- The sliding half of a slip clutch. A bronze gear rim is squeezed between this cone and a fixed one on the hub; it must slip at 160 Nm in total and let go cleanly.
- Datum: the rim's middle plane. The rim's cone is 56 mm across at 9 mm from it, narrowing toward it at 15° to the axis.
- Slides on a 30 mm hub. Two 5 mm pins on the hub reach 7 mm past the datum, 20.5 mm either side of the axis, and take this half's share of the torque.
- Carries a bearing of 40 mm bore and 7 mm width, whose near face is 12 mm from the datum.
- Disc springs of 30.5 mm bore push on its far end, 23 mm from the datum, with 7.7 kN.
- Greased, in a closed gearbox. Needed: 80 a year.

I turn this from 42CrMo4, bought quenched and tempered: it rubs on bronze, and its pin holes are heavily loaded. Cone, bearing seat and bore must run true together, which turning gives.

The cone starts 1.5 mm from the middle plane, so the two halves never touch and the full spring force reaches the rim. At 15° it is steep enough to release, since tan 15° = 0.27 is well above greased friction of about 0.1. Pressure on the bronze is some 23 MPa.

Half the torque, 80 Nm, goes through two pins: 80 / 0.041 = 1.95 kN each. Their holes are 5.1 mm, so the cone slides freely, and keep 2.9 mm of steel on either side. A 43.5 mm shoulder locates the bearing on its 40.01 mm seat. The sleeve runs on past the bearing to meet the springs, with a wall of 5 mm over the 30.05 mm bore.

The model, in build123d:

```python
"""Clutch cone. It slides on the hub, and on two pins that take its share of the torque."""

from math import radians, sin, tan
from build123d import *

HUB_SPIGOT = 48
LARGE = dict(journal=15, bore=32, width=9, cap_screw=14, motor=32, shaft=8, shaft_l=22, pin=3, pin_at=11.5, pilot=14, screw=3, screw_r=11, wall=5, recess=4)
FLIPPER_SET = LARGE | dict(module=2.5, teeth=28, centres=48, rim=77, face=22, thread=17, hub=40, seat=52, inside=12, mouth=HUB_SPIGOT, collar=24, motor_at=-47, end=42, cap=19,
                           recess=9, shaft_l=27, pin_at=16.5, thrust="7002", output="6808", cover_screws=[(-32, -32), (32, -32), (36.5, 25), (-36.5, 25)])
CONE_D, CONE_HALF, CONE_ANGLE, CONE_GAP, CONE_END, CONE_PINS = 56, 9, 15, 3, -23, [(0, -20.5), (0, 20.5)]
CLUTCH_D = 30
JOURNAL = 0.01  # shafts lie this much over size under a bearing
NZ = (0, 0, -1)
CUT = Mode.SUBTRACT


def level(spots, z, about=(0, 0)):
    return [(about[0] + x, about[1] + y, z) for x, y in spots]


def facing(point, out):
    return Plane(origin=point, z_dir=out).location


def outline(corners):
    """A polygon through (x, y) or (x, y, corner radius)."""
    spots, stops = [Vector(c[0], c[1]) for c in corners], []
    for k, corner in enumerate(corners):
        here, r = spots[k], corner[2] if len(corner) > 2 else 0
        back, on = (spots[k - 1] - here).normalized(), (spots[(k + 1) % len(spots)] - here).normalized()
        half = radians(back.get_angle(on)) / 2
        stops.append([here + back * r / tan(half), here + (back + on).normalized() * (r / sin(half) - r), here + on * r / tan(half)] if r else [here])
    return closed(stops)


def closed(stops):
    with BuildSketch() as sketch:
        with BuildLine():
            for here, following in zip(stops, stops[1:] + stops[:1]):
                if len(here) == 3:
                    ThreePointArc(*here)
                if (Vector(here[-1]) - Vector(following[0])).length > 1e-5:
                    Line(here[-1], following[0])
        make_face()
    return sketch.sketch


def turned(profile, mode=Mode.ADD, on=Location()):
    """A revolve of (radius, z) about Z of one frame or of several."""
    with BuildPart(mode=Mode.PRIVATE) as round_body:
        revolve((Plane.XZ * outline(profile)).faces(), Axis.Z)
    add([frame * round_body.part for frame in (on if isinstance(on, list) else [on])], mode=mode)


def steps(z0, *stages, ends=(0, 0)):
    """One side of a turned profile from (diameter, z where it ends); ends: the chamfers, negative in a bore."""
    profile = []
    for d, z in stages:
        profile += [(d / 2, profile[-1][1] if profile else z0), (d / 2, z)]
    (r0, _), (r1, z1), (a, b) = profile[0], profile[-1], ends
    return ([(r0 - a, z0), (r0, z0 + abs(a))] if a else profile[:1]) + profile[1:-1] + ([(r1, z1 - abs(b)), (r1 - b, z1)] if b else profile[-1:])


def shaft(z0, *stages, ends=(0, 0), mode=Mode.ADD, on=Location()):
    turned([(0, z0), *steps(z0, *stages, ends=ends), (0, stages[-1][1])], mode, on)


def bore(z0, *stages, ends=(0, 0), on=Location()):
    shaft(z0, *stages, ends=(-ends[0], -ends[1]), mode=CUT, on=on)


def ream(points, out, d, depth):
    """A blind hole that ends in the drill's point."""
    turned([(0, 0), (d / 2, 0), (d / 2, -depth), (0, -depth - 0.3 * d)], CUT, [facing(p, out) for p in points])


def cone_at(z):
    return CONE_D / 2 - (CONE_HALF - abs(z)) * tan(radians(CONE_ANGLE)), z


def clutch_face(end):
    """A cone for the wheel, then the shoulder and seat of a bearing."""
    hub = FLIPPER_SET["hub"]
    return [cone_at(CONE_GAP / 2), cone_at(CONE_HALF), (CONE_D / 2, CONE_HALF + 1.5), *steps(CONE_HALF + 1.5, (hub + 3.5, FLIPPER_SET["inside"]), (hub + JOURNAL, end), ends=(0, 0.5)), (0, end)]


with BuildPart() as cone:
    turned([(0, CONE_GAP / 2), *clutch_face(-CONE_END)])
    bore(CONE_GAP / 2, (CLUTCH_D + 0.05, -CONE_END), ends=(0.5, 0.5))
    ream(level(CONE_PINS, CONE_GAP / 2), NZ, 5.1, 6.5)

result = cone.part
```
